- Guides the three jaws of an air gripper so that they close on one centre. Needed: 24 a year.
- Datum: the gripper barrel's front face, on its axis.
- Barrel: a 29.95 mm pilot, 2 mm high, stands on the datum. A 14 mm stem comes through it and carries a wedge that works inside the jaws, from 5.5 mm in front of the datum.
- Jaws: hardened steel, 13.94 mm wide, 17.94 mm high, reaching from 8 to 33 mm radius when shut. They lie at 30°, 150° and 270° and move outward 6.7 mm.
- A 3 mm front cover keeps the jaws in. Six M3 screws on a 48 mm circle, 35° to each side of every jaw, pass through to the barrel.
- Three M4 bolts on a 44 mm circle, midway between the jaws, clamp the gripper together. Their heads must lie below the cover.
- Load: up to 100 N a jaw, acting about 75 mm in front of the datum.

Three equal guideways on one centre are the whole job. The ring is turned from 6061-T6, and all three are milled in one set-up, so their 120° spacing does not depend on re-clamping. Hard anodising gives the hardened jaws a surface to slide on. A 0.05 mm coat grows each face by about 0.025 mm, so the guideways are milled 14.05 mm wide and the recess for the pilot is bored to 30.05 mm; the model has the sizes after anodising.

Each guideway is 14 mm wide and 18 mm deep, 0.06 mm more than the jaw. The overhung load tries to tilt the jaw, so the guide is long: the ring is 66 mm across, flush with the shut jaws.

A 5 mm floor lies under the guideways, which makes the ring 23 mm high. A 30 mm recess, 2.2 mm deep, drops over the barrel's pilot and centres it, leaving 2.8 mm of floor there. The 16 mm bore clears the stem.

The sectors between the jaws carry the screws. The M4 heads sink 7 mm, and their counterbores keep 8 mm from the nearest guideway.

The model, in CadQuery:

```python
"""Jaw ring."""

import math
import cadquery as cq

BOTH = (-1, 1)  # the two sides of a jaw
CLEARANCE = {3: 3.4, 4: 4.5, 5: 5.5, 6: 6.6, 8: 9}
COUNTERBORE = {3: 6.5, 4: 8, 5: 9.5, 6: 11, 8: 14}
GRIP_PILOT_D, GRIP_PILOT_L, GRIP_PCD, GRIP_COVER_PCD, GRIP_COVER_ANGLE = 30, 2, 44, 48, 35
BOLT_SINK = 7
JAW_RING_D = 66
JAW_RING_BORE = 16
JAW_RING_L = 23
JAW_RING_FLOOR = 5
JAW_W = 14
JAW_H = JAW_RING_L - JAW_RING_FLOOR
JAW_ANGLES = (30, 150, 270)
BOLT_ANGLES = (90, 210, 330)


def polar(r, angle):
    return r * math.cos(math.radians(angle)), r * math.sin(math.radians(angle))


BOLT_SPOTS = [polar(GRIP_PCD / 2, a) for a in BOLT_ANGLES]
FRONT_SPOTS = [polar(GRIP_COVER_PCD / 2, a + s * GRIP_COVER_ANGLE) for a in JAW_ANGLES for s in BOTH]


def make_jaw_ring():
    ring = (
        cq.Workplane("XY")
        .circle(JAW_RING_D / 2)
        .extrude(JAW_RING_L)
        .faces("<Z")
        .edges()
        .chamfer(1)
        .faces("<Z")
        .workplane(origin=(0, 0, 0))
        .cboreHole(JAW_RING_BORE, GRIP_PILOT_D, GRIP_PILOT_L + 0.2)
        .faces("<Z")
        .edges(cq.selectors.RadiusNthSelector(0))
        .chamfer(0.3)
    )
    ring = (
        ring.faces(">Z")
        .workplane(origin=(0, 0, JAW_RING_L))
        .pushPoints(BOLT_SPOTS)
        .cboreHole(CLEARANCE[4], COUNTERBORE[4], BOLT_SINK)
        .faces(">Z")
        .workplane(origin=(0, 0, JAW_RING_L))
        .pushPoints(FRONT_SPOTS)
        .hole(CLEARANCE[3])
    )
    slot = (
        cq.Workplane("XY")
        .box(JAW_RING_D, JAW_W, JAW_H, centered=(False, True, False))
        .translate((0, 0, JAW_RING_FLOOR))
    )
    for angle in JAW_ANGLES:
        ring = ring.cut(slot.rotate((0, 0, 0), (0, 0, 1), angle))
    return ring


result = make_jaw_ring()
```
